A tile cutter's lever swings on a pin between two ears of an aluminium carriage. The pin must stay in for life and never clamp the lever.

Distances are from the middle plane between the ears:
- Ears: inner faces at 7.57 mm and outer faces at 11.89 mm on both sides. The near ear is bored 6 mm, the far ear 5 mm.
- Lever eye: 14.8 mm wide, 6 mm bore, swinging through about 40°.
- Load: 1,660 N across the pin, from the eye to both ears.
- The rails pass 9 mm above the pin's axis, from 13.5 mm out, so any head must fit below them.
- Grit and damp.
- 40,000 a year, fitted from the near side in one quick operation.

Permanent and quick to fit: a headed pin, closed by peening. Peening needs soft steel, so it is cold-headed C10C, zinc plated against damp.

The risk is that peening squeezes the ears onto the lever. The pin therefore steps down from 5.92 to 4.92 mm, 7.57 mm beyond the middle. That shoulder bears on the far ear's inner face, and the peened end, 7.5 mm across, grips that ear alone. The distance between the ears doesn't change and the lever stays free.

The load is shared by two shear planes. The smaller, at the tail, carries 830 N on 19 mm², or 44 MPa, which is low even for soft steel.

The head is 10 mm across and 2.5 mm high with a rounded edge. Its 5 mm radius passes under the rails with 4 mm to spare.

CAD program (FreeCAD, mm):

```python
"""Pivot pin. The head bears on z = 0. With a tail, the pin as it is before peening."""

import math
import FreeCAD as App
import Part
from FreeCAD import Vector

DRAFT = 1.5
PIVOT_DROP = 17
PIVOT_D = 6
CHEEK_Y = 7.2
CHEEK_T = 5
EAR_R = 6.5
EAR_IN = CHEEK_Y + (PIVOT_DROP - PIVOT_D / 2) * math.tan(math.radians(DRAFT))  # where the pin's shoulder bears
EAR_OUT = CHEEK_Y + CHEEK_T - (PIVOT_DROP - EAR_R + 1.5) * math.tan(math.radians(DRAFT))  # where its heads bear
PIN_HEAD_D, PIN_HEAD_H, PIN_HEAD_R = 10, 2.5, 1.5
PIN_D, PIN_TAIL_D, PEEN_D, PEEN_H = 5.92, 4.92, 7.5, 1.5
tail = 0

DOWN = Vector(0, 0, -1)

pin = Part.makeCylinder(PIN_HEAD_D / 2, PIN_HEAD_H)
pin = pin.makeFillet(PIN_HEAD_R, [e for e in pin.Edges if e.BoundBox.ZMin > PIN_HEAD_H / 2])
pin = pin.fuse(Part.makeCylinder(PIN_D / 2, EAR_OUT + EAR_IN, Vector(0, 0, 0), DOWN))
pin = pin.fuse(Part.makeCylinder(PIN_TAIL_D / 2, 2 * EAR_OUT + tail, Vector(0, 0, 0), DOWN))
if not tail:
    peen = Part.makeCylinder(PEEN_D / 2, PEEN_H, Vector(0, 0, -2 * EAR_OUT), DOWN)
    peen = peen.makeFillet(1, [e for e in peen.Edges if e.BoundBox.ZMax < -2 * EAR_OUT - PEEN_H / 2])
    pin = pin.fuse(peen)

result = pin.removeSplitter()
Part.show(result)
```
